Seal the joint between a flat aluminium bracket and a moulded sensor cover on a servo motor, to IP55, with oil about and up to 95 °C.

From the shaft axis: the cover's rim is 78 mm across the flats and about 1.8 wide. It steps in at each corner to 26 mm from both centre lines, with R6 roots, and runs round eight screws in R5 scallops. On the +y side, from x = -14.6 to 2.5, its inner edge lies 38 mm from the axis instead of 37.1, under a socket pad that stands out to 42. Four of those screws, at (35.5, 21.5) and each quarter turn, have washers 8 mm across lying on the bracket before the cover goes on. The other four, at (21.5, 35.5) and each quarter turn, pass through feet 6.8 across. The feet hold the gap at 0.8 mm.

The seal may not stick out past the motor's 80 mm square, and the fitter has no hand free to hold the seal in place. 30,000 a year.

A flat joint with a fixed gap needs only a flat seal, so I die cut it from nitrile sheet, which stands oil. At 1 mm thick it is squeezed by 20% in the 0.8 mm gap.

The band follows the rim and is 3.2 mm wide along the flats, growing to 4.1 at the screws. That is wider than the 1.8 mm rim, so the rim stays on rubber if the gasket shifts a little. Under the socket pad the cover presses only on the band's outer 1.4 mm, from 38 to 39.4 mm; with the gasket 0.2 mm off, 1.2 mm is still squeezed. Outside it measures 78.8 mm, inside the 80 mm square.

To place itself it has notches of R4.2 round the screws. The washers have a radius of 4, so four of them centre the gasket within 0.2 mm before the cover goes on. The cover's feet pass through the other four notches with 0.8 mm to spare and rest on metal.

The model, in build123d:

```python
"""Cover gasket."""

from build123d import *

FLAT = 52  # between two corner recesses
RECESS_R = 6  # takes the head of an M6 cap screw
EDGE_R = 1
SCREW_FAR, SCREW_NEAR = 35.5, 21.5  # a tie screw on one side of each recess, a cover screw on the other
COVER_HALF = 39
SCALLOP_R = 5
GASKET_T = 1
GASKET_BAND = 3.2
GASKET_NOTCH_R = 4.2  # the tie screws' washers centre the gasket


def scallops(radius):
    return [(SCREW_FAR - radius, SCREW_NEAR - radius, radius), (SCREW_NEAR - radius, SCREW_FAR - radius, radius)]


RECESS = [(FLAT / 2, FLAT / 2, RECESS_R)]
SCALLOPS = scallops(SCALLOP_R)


def notched(half, corners, inset=0, edge=EDGE_R):
    """A square with the same rounded notches (x, y, radius) in each of its corners."""
    with BuildSketch() as sketch:
        Rectangle(2 * (half - inset), 2 * (half - inset))
        for x, y, radius in corners:
            with GridLocations(2 * x + half, 2 * y + half, 2, 2):
                RectangleRounded(half + 2 * inset, half + 2 * inset, radius + inset, mode=Mode.SUBTRACT)
        ring = sketch.wires()[0].order_edges()
        sharp = [a @ 1 for a, b in zip(ring, [*ring[1:], ring[0]]) if (a % 1).get_angle(b % 0) > 5]
        fillet([v for v in sketch.vertices() if any((Vector(v) - p).length < 1e-4 for p in sharp)], edge)
    return sketch.sketch


def cover_gasket_outline():
    with BuildSketch() as outline:
        add(notched(COVER_HALF + 0.4, RECESS + scallops(GASKET_NOTCH_R)))
        add(notched(COVER_HALF + 0.5, RECESS + SCALLOPS, 0.1 + GASKET_BAND, EDGE_R / 2), mode=Mode.SUBTRACT)
    return outline.sketch


with BuildPart() as gasket:
    extrude(cover_gasket_outline(), amount=GASKET_T)

result = gasket.part
```
